Grease must not leak between a robot's iron gear case and the aluminium plate that closes it, at 3,000 robots a year. The central shaft is the datum, y across and z up. The joint face has corners at (±62, −133), (±162, 40) and (±162, 167), rounded to 30 mm; the opening inside it has corners at (±51, −106), (±135, 39) and (±135, 140). M8 screws cross the joint at (0, 153), (±80, 153), (±148, 84), (±122, −3) and (±81, −75), and 8 mm dowels at (−40, 153) and (101.5, −39). The plate carries motors whose pinions mesh inside the case, so it must sit firmly and square.

Both faces are milled flat, so the seal only has to fill their roughness. A thick soft layer would let the motor plate settle and tilt, and the screws would lose their grip. I make it 0.5 mm thick as squeezed, and cut it from 0.6 mm sheet.

NBR withstands grease. The shape is flat with simple holes, so one steel-rule die cuts it in a stroke.

The outer edge starts 3 mm inside the joint face, to keep the rubber off the paint line. Rubber keeps its volume, so from 0.6 to 0.5 mm the band grows a fifth wider. With a margin of only 1 mm it would grow 2.2 to 2.6 mm at each edge, and stand up to 1.6 mm out of the joint. At 3 mm the narrower band grows 2.0 to 2.4 mm at each edge, its outer edge stays within, and the holes keep 5 mm of rubber outside them. The inner edge follows the opening, which leaves a band 20 to 24 mm wide. Squeezed, that band stands 2.0 to 2.4 mm into the opening. The largest gear's tips run 92 mm from the shaft and the opening's nearest sides lie 97 mm from it, so the rubber stays clear of the gears. All eleven holes are 9 mm, for screws and dowels alike. The gasket hangs on the dowels while the plate is offered up, and the dowels still locate metal to metal.

The model, in build123d:

```python
"""Gear case gasket. x runs across and y up, from an origin 225 mm below the central shaft; the thickness is along z."""

import math
from typing import NamedTuple
from build123d import *

Y = Vector(0, 1, 0)
GASKET = 0.5  # as squeezed
CLEARANCE = {4: 4.5, 5: 5.5, 6: 6.6, 8: 9, 10: 11, 12: 13.5, 16: 17.5}


def outline(corners):
    """A sketch through corners (x, y) or (x, y, radius)."""
    clockwise = sum(a[0] * b[1] - a[1] * b[0] for a, b in zip(corners, corners[1:] + corners[:1])) < 0
    with BuildSketch() as sketch:
        Polygon(*[c[:2] for c in (corners[::-1] if clockwise else corners)], align=None)
        for x, y, radius in (c for c in corners if len(c) > 2):
            fillet(sketch.vertices().sort_by_distance((x, y, 0))[0], radius)
    return sketch.sketch


def both_sides(right):
    return right + [(-x, *rest) for x, *rest in right[::-1]]


GEARBOX = (162, 392, 30, 62, 92)  # half width, top, slant of the lower sides, half width below, bottom
PLATE_SCREWS = [(0, 378)] + [(side * y, z) for side in (1, -1) for y, z in ((80, 378), (148, 309), (122, 222), (81, 150))]
PLATE_DOWELS = [(-40, 378), (101.5, 186)]


def gearbox_corners(inset=0, slant_inset=0, corner=30, narrower=0):
    half, top, slant, below, bottom = GEARBOX
    half -= inset + narrower
    slope, shift = math.tan(math.radians(slant)), slant_inset / math.cos(math.radians(slant))
    right = [(below - shift + inset * slope, bottom + inset), (half, bottom + (half - below + shift) / slope), (half, top - inset)]
    return both_sides([(y, z, corner) for y, z in right])


BRACKET_SHEET = 7.94
BEND_R, BEND_K = 12, 0.43
BEND_LENGTH = math.pi / 2 * (BEND_R + BEND_K * BRACKET_SHEET)


class Sheet(NamedTuple):
    """A blank with cut holes (x, y, d), windows, and tapped, reamed and countersunk holes. A bent one folds up by 90 degrees from x = 0."""
    thickness: float
    corners: list
    holes: list = ()
    windows: list = ()
    taps: list = ()
    bent: bool = False
    reams: list = ()
    sunk: list = ()  # x, y, d, the countersink's diameter


# The outer edge starts 3 inside the joint face, as the squeezed band grows up to 2.4 at each edge
GEARBOX_GASKET = Sheet(GASKET, gearbox_corners(3, 3), [(*at, CLEARANCE[8]) for at in PLATE_SCREWS + PLATE_DOWELS], [gearbox_corners(27, 23)])
piece = GEARBOX_GASKET

t = piece.thickness
with BuildPart() as part:
    with BuildSketch():
        add(outline(piece.corners))
        for window in piece.windows:
            add(outline(window), mode=Mode.SUBTRACT)
        for x, y, d in (*piece.holes, *piece.taps, *piece.reams):
            with Locations((x, y)):
                Circle(d / 2, mode=Mode.SUBTRACT)
    extrude(amount=t)
    for x, y, d, mouth in piece.sunk:
        with Locations((x, y, t)):
            CounterSinkHole(d / 2, mouth / 2, counter_sink_angle=90)
    if piece.bent:
        leg = split(part.part, Plane.YZ.offset(BEND_LENGTH), Keep.TOP, mode=Mode.PRIVATE)
        hinge = Axis((0, 0, t + BEND_R), -Y)
        split(bisect_by=Plane.YZ, keep=Keep.BOTTOM)
        revolve(Pos(-BEND_LENGTH, 0) * leg.faces().sort_by(Axis.X)[0], hinge, 90)
        add((Pos(-BEND_LENGTH, 0) * leg).rotate(hinge, 90))

result = part.part
```
